This is the floor between a quadcopter's two side plates; it carries the flight boards and takes the battery's push. Datum: x = 0 midway between the plates, y rearward, z = 0 the deck's underside.

The plates' inner faces are 38 mm apart. Each has a groove 1 mm deep, from z −1.6 to 2.6, with a round end in front at y −22.1 and open at the rear, and M2 screws coming through at y −14.6 and 13, z 0.5. The plates end at y 19.

Boards: M3 on 20 and 30.5 mm squares round (0, 9). Below, M2 screws arrive from two posts at (0, −3) and (0, −27), and a rubber bumper presses at (0, 20). Together they push up with 268 N. In front, a bracket stands on top from y −36 to −25, with M3 screws from below at (±9.5, −30); its legs hang down past the deck on both sides, 25.6 mm apart. The battery lead must be tied down at the rear. 300 a year, as light as you can.

Side screws have to hold in the deck's edge. An M2 thread in a 2.5 mm sheet would leave 0.25 mm above and below it. So four lugs hang under the deck, 4 mm thick in all, which leaves 1 mm each way and takes threads 6 mm deep. No loose nuts are needed.

The piece is routed from 4 mm 7075 plate, cut down to 2.5 mm round the lugs. Its edges reach 1 mm into the grooves, which locate it and share the battery's push with the screws. I estimate 220 MPa under 268 N, against a yield near 500; a load test must confirm it.

Two windows save mass, with a band of metal left between them for the post at y −3. The front narrows to a 25 mm tongue for the bracket. Behind the side plates the deck widens to 52 mm, and these ears have pairs of holes for the cable tie. The usual small tie, 2.5 mm wide and 1.1 mm thick, needs 2.7 mm, so an M2 clearance hole of 2.2 mm would be 0.5 mm too small. The holes are therefore 3 mm across, which still leaves at least 1 mm of metal between them and to the ear's edges.

The part in FreeCAD (millimetres):

```python
"""Deck. z = 0 is the underside, from which the lugs hang."""

import math

import FreeCAD as App
import Part
from FreeCAD import Vector

SIDE_X = 19
M2 = 2
MOTOR_HOLE = 3.1
DECK_T = 2.5
DECK_GROOVE = 1
DECK_X = SIDE_X + DECK_GROOVE
DECK_TONGUE = (12.5, -36, -25)  # half its width, and from and to where the bracket stands on it
DECK_HALF = [(3, -31), (5, DECK_TONGUE[1]), DECK_TONGUE[:2], (DECK_TONGUE[0], -23), (15.5, -22), (DECK_X, -19), (DECK_X, 0), (17, 2), (17, 8), (DECK_X, 9.5), (DECK_X, 20.5), (26, 20.5), (26, 29.5), (8, 29.5), (4, 25.5)]
STACK_Y, STACK_PATTERNS = 9, (30.5, 20)  # flight controller and speed controller: 30.5 x 30.5 and 20 x 20, M3
DECK_WINDOWS = [(STACK_Y, 16, 11), (-13, 20, 14)]  # middle, width, length
DECK_R, DECK_SCREWS = 1.3, (-14.6, 13)
LUG_X, LUG_W, LUG_T, LUG_THREAD = 11.5, 5, 4, 6  # under the deck, tapped for the side screws
LUG_DROP = (LUG_T - DECK_T) / 2
TIE_HOLES, TIE_D = [(23, 23), (23, 27)], 3  # a cable tie of 2.5 x 1.1 needs 2.7
POSTS = (-3, -27)
BRIDGE_SCREW = (9.5, -30)


def outline(corners, radius=0):
    """A closed outline through the corners, each rounded by its own radius or by the common one."""
    points = [Vector(c[0], c[1], 0) for c in corners]
    arcs = []
    starts, ends = [], []
    for i, c in enumerate(corners):
        p = points[i]
        r = c[2] if len(c) > 2 else radius
        if not r:
            starts.append(p)
            ends.append(p)
            arcs.append(None)
            continue
        to_last = (points[i - 1] - p).normalize()
        to_next = (points[(i + 1) % len(points)] - p).normalize()
        half_angle = to_last.getAngle(to_next) / 2
        setback = r / math.tan(half_angle)
        start, end = p + to_last * setback, p + to_next * setback
        middle = p + (to_last + to_next).normalize() * (r / math.sin(half_angle) - r)
        starts.append(start)
        ends.append(end)
        arcs.append(Part.Arc(start, middle, end).toShape())
    edges = []
    for i, arc in enumerate(arcs):
        if arc:
            edges.append(arc)
        edges.append(Part.LineSegment(ends[i], starts[(i + 1) % len(starts)]).toShape())
    return Part.Face(Part.Wire(edges))


def both_sides(half):
    return half + [(-c[0], *c[1:]) for c in reversed(half)]


def square(side, y=0):
    return [(sx * side / 2, y + sy * side / 2) for sx in (-1, 1) for sy in (-1, 1)]


def windows(rows):
    return [outline([(-w / 2, y - l / 2), (w / 2, y - l / 2), (w / 2, y + l / 2), (-w / 2, y + l / 2)], 2) for y, w, l in rows]


STACK_HOLES = [p for side in STACK_PATTERNS for p in square(side, STACK_Y)]


def deck_outline():
    return outline(both_sides(DECK_HALF), DECK_R)


def deck_lugs():
    return [outline([(s * LUG_X, y - LUG_W / 2, 1), (s * DECK_X, y - LUG_W / 2), (s * DECK_X, y + LUG_W / 2), (s * LUG_X, y + LUG_W / 2, 1)]) for s in (-1, 1) for y in DECK_SCREWS]


def hole(x, y, radius):
    return Part.makeCylinder(radius, DECK_T + 2, Vector(x, y, -1))


deck = deck_outline().extrude(Vector(0, 0, DECK_T))
lugs = [lug.extrude(Vector(0, 0, DECK_T - LUG_T)) for lug in deck_lugs()]
deck = deck.multiFuse(lugs).removeSplitter()

cuts = [window.extrude(Vector(0, 0, DECK_T)) for window in windows(DECK_WINDOWS)]
cuts += [hole(x, y, MOTOR_HOLE / 2) for x, y in STACK_HOLES + both_sides([BRIDGE_SCREW])]
cuts += [hole(x, y, TIE_D / 2) for x, y in both_sides(TIE_HOLES)]
cuts += [hole(0, y, M2 / 2) for y in POSTS]
cuts += [Part.makeCylinder(M2 / 2, LUG_THREAD, Vector(s * DECK_X, y, DECK_T / 2 - LUG_DROP), Vector(-s, 0, 0)) for s in (-1, 1) for y in DECK_SCREWS]

result = deck.cut(cuts)
Part.show(result)
```
